Design the metal core of a battery's cable terminal. It leads 157 A through the top panel, and insulating plastic will be moulded round it.

Heights are from the panel's outer face:
- +22.5 mm: seat for a 70 mm² cable lug with an M8 hole.
- −27 mm: seat for a 3 mm copper bar with an M8 hole.
- Plastic surrounds the core from −20 to +21.5 mm. Between +16.1 and +18.8 mm it has a groove that leaves it only 19 mm across, and there it needs 1.5 mm of wall.

Each end takes an M8 × 16 bolt with a 2 mm spring washer, tightened to 12 N m. Installers also tug at the cable. The core must neither turn nor slide in the plastic. Four go into each module, which makes 4,000 a year.

Copper ETP bar, 16 mm across, is turned to 49.5 mm, tapped M8 at both ends and tinned. 16 mm is the most that leaves 1.5 mm of plastic in the 19 mm groove, and it gives the lug a broad seat.

The threads are 16 mm deep in holes drilled to 20 mm, so even a bolt without a lug doesn't bottom. 9.5 mm of solid copper stays between the holes.

Two flats, 14 mm apart, are milled from −16 to +16 mm. They key the post against the bolt's 12 N m. They end inside the plastic at both ends, so their shoulders also hold it against push and pull. The upper end of the flats, at +16 mm, lies just below the groove, where the post is round again.

The weakest section has both thread and flats: about 140 mm², or 1.1 A/mm² at 157 A.

CAD program (FreeCAD, mm):

```python
"""Terminal post. Tapped M8 at both ends; z = 0 is the panel's face."""

import FreeCAD as App
import Part
from FreeCAD import Vector

Z = Vector(0, 0, 1)
SIDES = (-1, 1)
HEIGHT = 705
SHEET = 2
CEILING = HEIGHT - SHEET
POST_D, POST_UP, POST_THREAD, POST_TAP_DRILL, POST_DRILLED = 16, 22.5, 16, 6.8, 20  # seat for lug M8 (70 mm2, sleeved: 17.5 high)
POST_FLATS, POST_FLATS_L, POST_EDGE = 14, 32, 0.3
INSULATOR_H = 25
BAR_TOP = CEILING - INSULATOR_H  # bars under the panel hang from this level
POST_DOWN = HEIGHT - BAR_TOP


def post_blank():
    """The post's outside. Two flats key it into the base against the bolt's torque and pull."""
    post = Part.makeCylinder(POST_D / 2, POST_UP + POST_DOWN, Vector(0, 0, -POST_DOWN))
    post = post.makeChamfer(POST_EDGE, [e for e in post.Edges if isinstance(e.Curve, Part.Circle)])
    for s in SIDES:
        x = s * (POST_FLATS + POST_D) / 2
        corner = Vector(x - POST_D / 2, -POST_D / 2, -POST_FLATS_L / 2)
        post = post.cut(Part.makeBox(POST_D, POST_D, POST_FLATS_L, corner))
    return post


post = post_blank()
for point, way in ((Vector(0, 0, POST_UP), -Z), (Vector(0, 0, -POST_DOWN), Z)):
    post = post.cut(Part.makeCylinder(8 / 2, POST_THREAD, point, way))
    post = post.cut(Part.makeCylinder(POST_TAP_DRILL / 2, POST_DRILLED, point, way))

result = post.removeSplitter()
Part.show(result)
```
